Join a zinc pinion to the row of switch rotors that it turns, across a 3 mm gap between housings.

Seen from the rear, at OFF; distances run from mid-gap.

- **Rotor, left:** face at 1.5 mm; its 22 mm journal turns in a 22.4 mm hole in the housing. A 10.5 mm slot rises at 45° to the front, crossed squarely by one 8.7 × 16.8 mm. Loose live knives lie at 6.5 mm; their spring, over the slot's middle 8 mm, at 6.0 mm.
- **Pinion, right:** face at 1.6 mm, in a 22.8 mm wall opening. Its 19.5 mm pocket is 5 mm deep, with the middle 8.8 mm clear. Two opposite 49.5° dogs start 45.5° below the front. They turn 40° freely, then drive the rotor 90°, top to front.
- **Lock fork, in the gap:** jaws 32.3 mm apart, pivot 23 mm ahead of the axis. Swing it 2.4° each way, up at OFF.

Hand torque reaches 9.1 Nm. Greased, indoors; 30,000 a year.

One piece has to drive the rotor, allow 40° of free travel, work the lock and keep the pinion away from live knives. Injection-moulded PA6-GF30 V0 insulates and forms all of it in one shot.

The disc is 2.6 mm thick, leaving 0.2 mm to each housing. It is 32 mm across and set 1.3 mm off centre at 45°, so a quarter turn takes the fork from 0.92 mm above centre to 0.92 mm below, each 22 mm × tan 2.4°. It still overlaps the wall opening by at least 3.3 mm.

On the rotor side, two 10.4 mm wide dogs end 0.2 mm from the knives and keep them in. Two 8.6 mm teeth fill the cross slot but are shorter, to clear the spring by 0.4 mm.

The claw has two 90° sectors: 180 − 90 − 49.5 leaves 40.5° of play. At 9.1 Nm each sector takes 9,100 / (2 × 6.95) = 655 N on about 5.1 × 4.7 mm, or 27 MPa. Three 2.5 mm holes core the claw.

The part in build123d (millimetres):

```python
"""Drive coupling. Its double claw goes into the pinion; its disc keeps the pinion clear of the live knives."""

from math import cos, radians, sin
from build123d import *

PITCH = 35
GAP = 3
DRAFT = 0.6
FACE = (PITCH - GAP) / 2
BAR = 3
STATION = 7.5
CLOSED = 45
KNIFE_T = 2
BOW_T, BOW_W = 0.6, 8  # contact spring
JOURNAL = 22
SLOT = 10.4
ROTOR_TURN = 90
CROSS_W, CROSS_L = BOW_W + 0.6, 16.6  # across and over the teeth of a coupling
CAM_D = 32
THROW = 1.3
SPIGOT_D = 8
CLAW_D = 19
CLAW_L = 5
CLAW = 90
ADD, CUT, KEEP = Mode.ADD, Mode.SUBTRACT, Mode.INTERSECT


def polar(r, angle):
    return r * cos(radians(angle)), r * sin(radians(angle))


def at_x(x):
    return Plane.YZ.offset(x)


def outline(points, mode=ADD):
    """Sketches a polygon; a third number rounds that corner."""
    face = Face(Wire.make_polygon([p[:2] for p in points]))
    for x, y, *radius in points:
        if radius:
            face = face.fillet_2d(radius[0], [face.vertices().sort_by_distance((x, y, 0))[0]])
    add(face, mode=mode)


def wedges(start, end, mode=ADD):
    """Sketches two opposite wedges between two angles, outside the middle."""
    for a in (0, 180):
        outline([polar(2, a + start), polar(30, a + start), polar(30, a + end), polar(2, a + end)], mode)


def pull(part, depth, mode=ADD, angle=DRAFT):
    """Extrudes the last sketch, narrowing by the mould's draft."""
    plane = part.pending_face_planes[0]
    neutral = plane if depth > 0 else plane.reverse()
    for prism in extrude(amount=depth, mode=Mode.PRIVATE, clean=False).solids():
        sides = [f for f in prism.faces() if abs(f.normal_at().dot(plane.z_dir)) < 0.5]
        add(prism.draft(sides, neutral, angle), mode=mode)


def pegs(plane, places, d, depth, angle=DRAFT):
    """Drafted bosses, pegs or cored holes."""
    with BuildPart() as part:
        with BuildSketch(plane):
            with Locations(*places):
                Circle(d / 2)
        pull(part, depth, angle=angle)
    return part.part


DOG = FACE - STATION - BAR / 2 - KNIFE_T - 0.15 + 0.2


def coupling(sides):
    """A disc with two dogs and two teeth crosswise on a face; its rim is the eccentric that works a cover lock."""
    half = GAP / 2 - 0.2
    with BuildPart() as part:
        with BuildSketch(Plane.YZ):
            with Locations(polar(THROW, ROTOR_TURN / 2)):
                Circle(CAM_D / 2)
        extrude(amount=half, both=True)
        for s in sides:
            with BuildSketch(at_x(s * half)):
                Circle(JOURNAL / 2)
                with Locations(Rot(Z=90 + s * CLOSED)):
                    Rectangle(JOURNAL + 1, SLOT, mode=KEEP)
                    Rectangle(14, SLOT + 1, mode=CUT)
            pull(part, s * DOG)
            with BuildSketch(at_x(s * half)), Locations(Rot(Z=90 + s * CLOSED)):  # the teeth drive the rotor through its cross slot, and end short of the contact spring
                Rectangle(CROSS_W, CROSS_L)
                Rectangle(JOURNAL, SLOT, mode=CUT)
            pull(part, s * (DOG - BOW_T - 0.2))
    return part.part


with BuildPart() as part:
    add(coupling([-1]))
    with BuildSketch(at_x(GAP / 2 - 0.2)):
        Circle(CLAW_D / 2)
        wedges(CLAW / 2, 180 - CLAW / 2, CUT)
        Circle(SPIGOT_D / 2)
    pull(part, CLAW_L, angle=1)
    add(pegs(at_x(GAP / 2 - 0.2 + CLAW_L), [(y, 0) for y in (-6, 0, 6)], 2.5, -CLAW_L), mode=CUT)

result = part.part
```
